We need the rear cover of a servo motor, over its brake and resolver. The motor's rear face is 166 mm square, with the corners cut back to 90 mm from the shaft axis. On its diagonals are four M5 threads, 12 mm deep, on a 160 mm circle. An O-ring of 125 mm bore and 3.5 mm cord lies in a groove 2.7 mm deep in that face.

The motor's own M12 mounting screws lie on the same diagonals, on a 200 mm circle. Their 18 mm heads are reached from behind, past the cover. Protection is IP67, so reckon with 1 m of water. Each robot has three of these motors, which makes 1,800 covers a year.

The O-ring's groove is in the motor, so the cover can be a flat plate: no forming tool, only a laser cut. I take 4 mm aluminium 5052, painted.

The outline follows the motor's: 166 mm square with the corners cut at 90 mm from the axis. The M12 heads reach in to 91 mm, so a key still passes by.

One metre of water is 0.01 MPa. On a 130 mm disc, 4 mm thick, this gives about 3 MPa. Strength therefore doesn't set the thickness; the plate has to stay flat on the cord between screws 113 mm apart.

Four 5.5 mm holes on the 160 mm circle leave 7 mm of metal to the cut corners.

CAD program (CadQuery, mm):

```python
"""Motor cover."""

import math
import cadquery as cq


def polar(radius, angle):
    return (radius * math.cos(math.radians(angle)), radius * math.sin(math.radians(angle)))


def ring(circle, count, start=0.0, centre=(0, 0)):
    return [(centre[0] + x, centre[1] + y) for x, y in (polar(circle / 2, start + 360 * k / count) for k in range(count))]


CLEAR = {3: 3.4, 4: 4.5, 5: 5.5, 6: 6.6, 8: 9, 10: 11, 12: 13.5, 16: 17.5, 20: 22, 24: 26}
CAP_HEAD = {3: (5.5, 2.5), 4: (7, 3), 5: (8.5, 4), 6: (10, 5), 8: (13, 6), 10: (16, 8), 12: (18, 10), 16: (24, 14), 20: (30, 17)}  # ISO 4762
MAIN_MOTOR = {"body": 166, "screws": ring(200, 4, 45), "size": 12, "lid_screws": ring(160, 4, 45)}
MOTOR_LID = 4


def motor_outline(m, thickness):
    corner = m["body"] - math.sqrt(2) * (math.hypot(*m["screws"][0]) - CAP_HEAD[m["size"]][0] / 2 - 1)
    return (
        cq.Workplane("XY")
        .rect(m["body"], m["body"])
        .extrude(thickness)
        .edges("|Z")
        .chamfer(corner)
        .edges("|Z")
        .fillet(8)
    )


def motor_cover(m, thickness):
    return (
        motor_outline(m, thickness)
        .faces(">Z")
        .workplane(origin=(0, 0, thickness))
        .pushPoints(m["lid_screws"])
        .hole(CLEAR[5])
    )


result = motor_cover(MAIN_MOTOR, MOTOR_LID)
```
